Sheet skirts wrap round all four corners of a vehicle, and each corner must be held to a cross beam just above. Design one piece for all four: 1,200 a year.

Measure from the vehicle's centre, x sideways and y towards the nearer end.
- The skirt's inner face is an arc of radius 83 about x 190, y 371. It starts at x 218, y 449 and runs into a straight side at x 273. At the front this skirt ends at y 366.4; after a gap of 0.8 mm a separate side skirt carries on in line with it.
- The beam's underside is level, and covers y 360 to 380. An M5 screw comes down through it at x 248, y 370, into a clinch nut that needs a 6.4 mm hole.
- At the front, another bracket begins at y 360.
- A caster plate rises to within 15 mm of the beam's underside.

It is welded to the aluminium skirt and takes knocks from trolleys.

Only 15 mm is free under the beam, and the piece has to hold a curve, so I make it a flat plate lying in the plane of the beam's underside. Its outer edge is cut to the skirt's inner face, right through the 70 degree corner and about 10 mm along the side. That gives a long seam to weld and keeps the rolled corner to its radius. At the front the last 5 mm reach past the skirt's end and only back the side skirt, so there the weld stops at y 371, where the corner ends: nearer the joint it would melt the skirt's end.

It is 2 mm 5052, laser-cut, with no bend. Being flat, it can be turned over, so left and right corners take the same piece; the nut is pressed in afterwards.

The screw needs metal round it, so the plate is 38 mm wide at the side and narrows to 14 mm where the corner begins. It stops at y 361, 1 mm short of the next bracket.

CAD program (build123d, mm):

```python
"""Skirt gusset, drawn in place at a front corner: x and y start from the vehicle's centre, but the nearer end lies towards -y. z = 0 is the middle of the plate's thickness."""

import math
from collections import namedtuple
from build123d import *

CLINCH_HOLE = 6.4  # for a clinch nut M5


def sin(degrees):
    return math.sin(math.radians(degrees))


def cos(degrees):
    return math.cos(math.radians(degrees))


LENGTH, WIDTH = 960, 550
BOW_R, BOW_ANGLE, CORNER_R = 450, 20, 85
LINK = 5  # flat between two rolled bends
END_FLAT = WIDTH - 2 * (BOW_R * sin(BOW_ANGLE) + LINK * cos(BOW_ANGLE) + CORNER_R * (1 - sin(BOW_ANGLE)))
CORNER_Y = LENGTH / 2 - BOW_R * (1 - cos(BOW_ANGLE)) - LINK * sin(BOW_ANGLE) - CORNER_R * cos(BOW_ANGLE)
SKIRT_T = 2
LENS_FROM = 13
FRONT_LENS_ANGLE = 65
LUG_T = 2
LUG_HOLE = 25
LUG_STAGGER = 10
GUSSET_EAR = 38
ROWS = {"Front": (200, -360), "Middle": (225, 176), "Tail": (135, 380)}  # cross beams; the second figure is the y of a beam's middle, and the first isn't used here
FRONT_Y, MIDDLE_Y, TAIL_Y = (y for _, y in ROWS.values())
SKIRT_X = WIDTH / 2 - SKIRT_T
LUG_X = SKIRT_X - LUG_HOLE
Strip = namedtuple("Strip", "start heading folds")  # a fold is a length, or (angle, radius); the metal lies on its left


def stations(strip, inset=0):
    """Point and heading at both ends of every fold, on a line that runs inset to the left."""
    at, heading = Vector(strip.start), strip.heading
    found = [(at, heading)]
    for fold in strip.folds:
        angle, reach = (fold[0], 2 * fold[1] * abs(sin(fold[0] / 2))) if isinstance(fold, tuple) else (0, fold)
        at, heading = at + Vector(cos(heading + angle / 2), sin(heading + angle / 2)) * reach, heading + angle
        found.append((at, heading))
    return [(at + Vector(-sin(heading), cos(heading)) * inset, heading) for at, heading in found]


def trace(strip, inset):
    marks = stations(strip, inset)
    for (a, heading), (b, _), fold in zip(marks, marks[1:], strip.folds):
        if isinstance(fold, tuple):
            TangentArc(a, b, tangent=(cos(heading), sin(heading)))
        else:
            Line(a, b)


def corner_run(start, folds):
    """A run along the outline, from an angle on the left bow on through the corner."""
    return Strip((END_FLAT / 2 + BOW_R * sin(start), BOW_R * (1 - cos(start)) - LENGTH / 2), start, [(BOW_ANGLE - start, BOW_R), LINK, *folds])


FRONT_LIGHT = corner_run(LENS_FROM, [(FRONT_LENS_ANGLE, CORNER_R)])
GUSSET_SCREW = (LUG_X, FRONT_Y - LUG_STAGGER)

edge = Strip(*stations(FRONT_LIGHT)[2], [(90 - BOW_ANGLE, CORNER_R), CORNER_Y + FRONT_Y - 1])
toe, heel = stations(edge, SKIRT_T)[0][0], stations(edge, SKIRT_T)[-1][0]
with BuildPart() as gusset:
    with BuildSketch():
        with BuildLine():
            trace(edge, SKIRT_T)
            Polyline(heel, heel - Vector(GUSSET_EAR, 0), stations(edge, SKIRT_T + 14)[0][0], toe)
        make_face()
        with Locations(GUSSET_SCREW):
            Circle(CLINCH_HOLE / 2, mode=Mode.SUBTRACT)
    extrude(amount=LUG_T / 2, both=True)

result = gusset.part
```
